We need a grease-tight housing for the worm gearbox that turns a robot's arm, four a year. It hangs under a flat plate, with 60 mm of height below it.

Origin: output axis, mid-height; z up, x along the worm. The worm's axis lies at y = -40.6.

- Plate at z = 22, M4 screws from above at (±43, -16) and (±43, 32). Round the output axis its underside has a recess for the upper cover, 80.2 mm across and 5 mm deep, with a 70 mm hole through the rest.
- Wheel: 64.4 mm across. Covers at z = ±22 have 65 mm spigots, 80 mm flanges and four M3 screws on a 72.5 mm circle.
- Worm bearings: 28 mm outside, slid in from the ends.
- Motor adaptor at x = 48: 43.8 mm square, M3 screws at ±17.5 mm both ways from the worm's axis.
- End cap at x = -48: 43 mm, four M3 on a 35 mm circle.
- An M6 filler with vent, reachable from the side away from the worm.

Peak output is 33 Nm. Keep it light.

The peak torque loads the teeth with 33 / 0.030 = 1,100 N, and worm and wheel must keep their centres under it. Both bores are therefore in one piece, milled from a block of 6061-T6 in five set-ups. A casting would need a pattern for four pieces a year.

The 65 mm wheel chamber runs right through, so a cover closes each face. The 28 mm worm bore also runs through and seats both bearings in line.

On the wheel's side only the top 14 mm keep the full outline, as a flange for the plate's screws. Their M4 threads are 10 mm deep and the drill reaches 12. Below the flange the chamber is round with a 7.5 mm wall, and the worm's barrel is rounded on its outer side, with 8 mm. The barrel stays square over the last 18 mm at the motor, where the adaptor's corner screws need metal. The M6 vent enters through the flange's edge.

The model, in build123d:

```python
"""Turret housing."""

import math
from collections import namedtuple
from build123d import *

PITCHES = {3: 0.5, 4: 0.7, 5: 0.8, 6: 1.0, 8: 1.25, 10: 1.5, 12: 1.75, 16: 1.5, 20: 1.5, 25: 1.5}
BEARINGS = {"6001": (12, 28, 8), "6004": (20, 42, 12), "6005": (25, 47, 12), "6904": (20, 37, 9), "7902": (15, 28, 7), "32004": (20, 42, 15), "RA6008": (60, 76, 8)}
LEAD_IN = 0.5  # chamfer on bores, spigots and shaft ends
Size = namedtuple("Size", "module teeth shift face worm_d worm_l bore radius")  # of wheel, worm and housing; the wheel's profile shift is in modules
SMALL = Size(1.5, 40, 0, 14, 21, 30, 65, 40)  # turret and wrist
BOX_L = 96
BOX_W = 44
BELL_SCREWS = 35
CAP_PCD = 35
VENTS = {"shoulder": (150, -15), "wrist": (90, 15), "turret": (90, 15), "flipper gear": (180, -15)}  # angle and z of each box's filler and vent
TURRET_SCREWS = [(x, y) for x in (-43, 43) for y in (-16, 32)]


def worm_lead(size):
    return math.pi * size.module / math.cos(math.asin(size.module / size.worm_d))


def rolling_radius(size):
    return size.teeth * worm_lead(size) / 2 / math.pi


def wheel_radius(size):
    return rolling_radius(size) + size.shift * size.module


def worm_drop(size):
    return wheel_radius(size) + size.worm_d / 2


def aim(origin, z_dir, x_dir=None):
    return Location(Plane(origin, x_dir=x_dir, z_dir=z_dir))


def ring_of(pcd, count, start=0):
    return [(pcd / 2 * math.cos(a), pcd / 2 * math.sin(a)) for a in (math.radians(start + k * 360 / count) for k in range(count))]


def on_top(points, z=0):
    return [Pos(x, y, z) for x, y in points]


def underneath(points, z=0):
    return [Pos(x, y, z) * Rot(180, 0, 0) for x, y in points]


def half_section(*corners):
    """Half the section of a round piece, from corners (diameter, z) or (diameter, z, chamfer)."""
    points = [Vector(c[0] / 2, 0, c[1]) for c in corners]
    outline = []
    for k, corner in enumerate(corners):
        beside = (points[k - 1], points[(k + 1) % len(points)])
        outline += [points[k] + (p - points[k]).normalized() * corner[2] for p in beside] if len(corner) > 2 else [points[k]]
    return Face(Wire.make_polygon(outline))


def cut(*corners):
    """Takes a round hollow out at each current location; the corners run from its mouth down."""
    add(Solid.revolve(half_section((0, corners[0][1]), *corners, *([(0, corners[-1][1])] if corners[-1][0] else [])), 360, Axis.Z), mode=Mode.SUBTRACT)


def tapped(d, depth, through=False):
    """A metric thread. A blind one has the tap drill's hole and point under it."""
    core, floor = d - PITCHES[d], depth + 2 * PITCHES[d]
    cut((d, 0), (d, -depth), *([] if through else [(core, -depth), (core, -floor), (0, -floor - 0.18 * core)]))


def seat(d, depth):
    """A bore that fits, with its lead-in."""
    cut((d + 2 * LEAD_IN, 0), (d, -LEAD_IN), (d, -depth))


X = (1, 0, 0)


def cover_screws(size):
    return ring_of(size.radius + size.bore / 2, 4, 45)


def bell_screws():
    return [(x, y) for x in (-BELL_SCREWS / 2, BELL_SCREWS / 2) for y in (-BELL_SCREWS / 2, BELL_SCREWS / 2)]


def worm_end(size, way):
    """The housing's face at the motor (way = 1) or at the cap (-1), with z pointing out along the worm."""
    return aim((way * BOX_L / 2, -worm_drop(size), 0), (way, 0, 0), (0, 1, 0))


def housing_outline(size, round_top):
    base, half = -worm_drop(size) - BOX_W / 2, BOX_L / 2
    with BuildSketch() as sketch:
        if round_top:
            corner = base + BOX_W
            touch = math.atan2(corner, half) + math.acos(size.radius / math.hypot(half, corner))
            x, y = size.radius * math.cos(touch), size.radius * math.sin(touch)
            with BuildLine():
                Polyline((-x, y), (-half, corner), (-half, base), (half, base), (half, corner), (x, y))
                ThreePointArc((x, y), (0, size.radius), (-x, y))
            make_face()
        else:
            with Locations((0, base)):
                Rectangle(BOX_L, size.radius - base, align=(Align.CENTER, Align.MIN))
            fillet(sketch.vertices().group_by(Axis.Y)[-1], 7)
    return sketch.sketch


def vent(joint, size):
    angle, z = VENTS[joint]
    return Rot(0, 0, angle) * aim((size.radius, 0, z), X)


def housing_bores(joint, size):
    """Wheel chamber, worm bore and the threads for covers, bell, cap and vent."""
    with Locations(Pos(0, 0, BOX_W / 2), *underneath([(0, 0)], -BOX_W / 2)):
        seat(size.bore, BOX_W)
    with Locations(worm_end(size, 1), worm_end(size, -1)):
        seat(BEARINGS["7902"][1], BOX_L)
    with Locations(*on_top(cover_screws(size), BOX_W / 2), *underneath(cover_screws(size), -BOX_W / 2)):
        tapped(3, 7.5)
    with Locations(*[worm_end(size, 1) * p for p in on_top(bell_screws())]):
        tapped(3, 9.5)
    with Locations(*[worm_end(size, -1) * p for p in on_top(ring_of(CAP_PCD, 4, 45))]):
        tapped(3, 6.5)
    with Locations(vent(joint, size)):
        tapped(6, 10, through=True)


def round_barrel(size):
    """The worm's barrel is round up to the square end that takes the motor's bell."""
    with BuildSketch(Plane.YZ.offset(-BOX_L / 2)) as corners:
        with Locations((-worm_drop(size), 0)):
            Rectangle(BOX_W, 2 * BOX_W, align=(Align.MAX, Align.CENTER))
            Circle(BOX_W / 2, mode=Mode.SUBTRACT)
    extrude(corners.sketch, amount=BOX_L - 18, dir=X, mode=Mode.SUBTRACT)


with BuildPart() as part:
    extrude(housing_outline(SMALL, False), amount=BOX_W / 2, both=True)
    with BuildSketch(Plane.XY.offset(-BOX_W / 2)):
        Rectangle(BOX_L, BOX_L / 2, align=(Align.CENTER, Align.MIN))
        Circle(SMALL.radius, mode=Mode.SUBTRACT)  # the wheel's chamber is round under the flange
        with Locations(*[(k * (SMALL.radius + 10), SMALL.radius) for k in (-1, 1)]):
            RectangleRounded(20, 2 * SMALL.radius + 30, 7.5)
    extrude(amount=BOX_W - 14, mode=Mode.SUBTRACT)
    round_barrel(SMALL)
    housing_bores("turret", SMALL)
    with Locations(*on_top(TURRET_SCREWS, BOX_W / 2)):
        tapped(4, 10)

result = part.part
```
